- Job: fixed axle of the rear idler wheel in a rubber track. It slides with a fork that two hydraulic cylinders push back to tension the belt.
- Datum: z along the axle, 0 at the wheel's middle, positive outward, in mm.
- Wheel: two ball bearings, 30 bore and 16 wide, with outer faces at z = -35 and 35. A loose ring keeps their inner rings apart. The wheel goes on from the outer end.
- Cylinder rods: eyes of 30 bore at z = -139 to -85 and 39 to 93. A loose ring, 38 outside, fills 35 to 39.
- Fork plates: 12 thick, against the eyes' far faces at -139 and 93, each with a 13.5 hole on the axis. Plates, eyes and inner rings must end up clamped together.
- Load: the belt pulls the wheel with up to 19 kN across the axle.
- Mud, water and stones.
- 120 a year.

The pull is shared by lever: the inner eye takes 19 × 66 / 178 = 7.0 kN. Under the inner bearing, 85 mm from that eye's middle, this bends the axle with about 600 N m. In 30 mm that is 226 MPa, so I turn it from quenched and tempered 42CrMo4 bar and zinc-plate it.

The 38 mm bar stays full size between z = -85 and -35. One shoulder there stops the inner eye, the other the inner bearing. Only the bearing seat, from -35 to 36, is 30 mm. Both ends are 29.6 mm, so the eyes slide on without force, and the bearings as far as their seat. The model draws the seat at a plain 30 mm, which the zinc would make too thick: it must be turned to measure 29.980 to 29.993 mm (g6) over the zinc, so that the inner rings slide along it and the outer bolt can clamp them.

Each end is tapped M12 for a bolt through its fork plate. The axle stops 0.5 mm short of each eye's outer face. The bolts therefore squeeze plate, eye, rings and bearings against the shoulders, and not merely the axle's own ends.

The model, in OpenSCAD:

```openscad
// Tension spindle.

$fn = 96;

THREAD = 12;
PITCH = 1.75;
LEAD_IN = 1;
DRILL_POINT = 140;
TRACK_Y = 500;
WHEEL_W = 70;
BEARING_BORE = 30;
BEARING_SPAN = WHEEL_W;
SPINDLE_D = 38;
SPINDLE_SHORT = 0.5;
TRACK_PLATE_Y = 338;
TRACK_PLATE_T = 10;
TRACK_IN = TRACK_PLATE_Y + TRACK_PLATE_T;
COVER_Y = 606;
SLIDE_T = 12;
SLIDE_PLAY = 1;
SLIDE_INSET = SLIDE_PLAY + SLIDE_T;
TENSIONER_EYE_W = 52;
PUSH_EYE_W = TENSIONER_EYE_W + 2 * SLIDE_PLAY;
eps = 0.01;

inset = SLIDE_INSET;
eye = PUSH_EYE_W;

shoulder = TRACK_IN + inset - TRACK_Y + eye;
start = shoulder - eye + SPINDLE_SHORT;
end = COVER_Y - inset - SPINDLE_SHORT - TRACK_Y;
seat = BEARING_SPAN / 2;
slim = BEARING_BORE - 0.4;

// A blind tapped hole in the end face at z of a turned piece; way is +1 or -1 into the metal.
module tapped_end(d, pitch, z, way, depth) {
    core = d - pitch;
    floor_z = depth + 3 * pitch;
    tip = floor_z + core / 2 / tan(DRILL_POINT / 2);
    rotate_extrude()
        polygon([
            [0, z - way * eps],
            [d / 2, z - way * eps],
            [d / 2, z + way * depth],
            [core / 2, z + way * depth],
            [core / 2, z + way * floor_z],
            [0, z + way * tip]
        ]);
}

// Half the section of the spindle, turned about its axis.
module spindle() {
    rotate_extrude()
        polygon([
            [0, start],
            [slim / 2 - LEAD_IN, start],
            [slim / 2, start + LEAD_IN],
            [slim / 2, shoulder],
            [SPINDLE_D / 2, shoulder],
            [SPINDLE_D / 2, -seat],
            [BEARING_BORE / 2, -seat],
            [BEARING_BORE / 2, seat + 1],
            [slim / 2, seat + 2],
            [slim / 2, end - LEAD_IN],
            [slim / 2 - LEAD_IN, end],
            [0, end]
        ]);
}

difference() {
    spindle();
    tapped_end(THREAD, PITCH, start, 1, 2 * THREAD + 2);
    tapped_end(THREAD, PITCH, end, -1, 30);
}
```
